Bearing for the small free rollers of a mecanum wheel, one at each end of a roller. The roller's nylon core has a 6.5 mm bore, straight for 5 mm, and is 11.5 across at its end face. It spins on a fixed stainless pin of 3 mm.

Beyond the core's end, 1.9 mm away with the roller centred and its nylon swollen by room air, is a fixed ABS face. The roller gets pushed against it whenever the robot drives, with about 35 N at stall. It mustn't rub there more than it has to, because that drag comes off the sideways push, and some end play has to remain.

A bush can see 60 N across the pin, at up to 2,100 rpm, indoors and with no maintenance. Quantity: 216,000 a year.

It runs dry on steel and nobody will oil it, so the material is acetal. At this quantity it is a small moulding from a plain two-part tool, gated on the flange's rim.

The body is 6.6 across, a 0.1 press in the core, and 4.7 long, so it stops short of the end of the straight bore. The hole is 3.2, which leaves 0.2 on the pin. That allows for the press closing it a little.

End thrust decides the head. A flat flange would rub out to 11.5 mm. I raise a ring only 5.2 across and 0.2 high round the hole, so the contact stays near the pin and the same push makes less drag torque. The flange behind it is 1.2 thick and covers the core's end, on a 9.5 collar 0.3 high.

The head is 1.7 in all, leaving 0.2 of play at each end. The fixed face also stops the bush from working out, so it needs no snap or glue.

CAD program (build123d, mm):

```python
"""Roller bush. It seats on z = 0 and its spigot points down; the fixed ABS face beyond it keeps it in its core."""

from build123d import *

LEAD_IN = 0.3
CORE_D = 11.5
CORE_BORE, CORE_SEAT = 6.5, 5
COLLAR_D, COLLAR, FLANGE_THICK, BUSH_PRESS = 9.5, 0.3, 1.2, 0.1
THRUST_RING_D, THRUST_RING = 5.2, 0.2  # all of a roller that rubs on the fixed face
PIN_D = 3
PIN_PLAY = 0.2

spigot, bore, flange = (CORE_BORE + BUSH_PRESS) / 2, (PIN_D + PIN_PLAY) / 2, COLLAR + FLANGE_THICK
length, top = CORE_SEAT - LEAD_IN, flange + THRUST_RING
with BuildPart() as bush:
    with BuildSketch(Plane.XZ):
        Polygon((bore, -length), (spigot - LEAD_IN, -length), (spigot, LEAD_IN - length), (spigot, 0),
                (COLLAR_D / 2, 0), (COLLAR_D / 2, COLLAR), (CORE_D / 2, COLLAR), (CORE_D / 2, flange),
                (THRUST_RING_D / 2 + THRUST_RING, flange), (THRUST_RING_D / 2, top), (bore + LEAD_IN, top), (bore, top - LEAD_IN), align=None)
    revolve(axis=Axis.Z)

result = bush.part
```
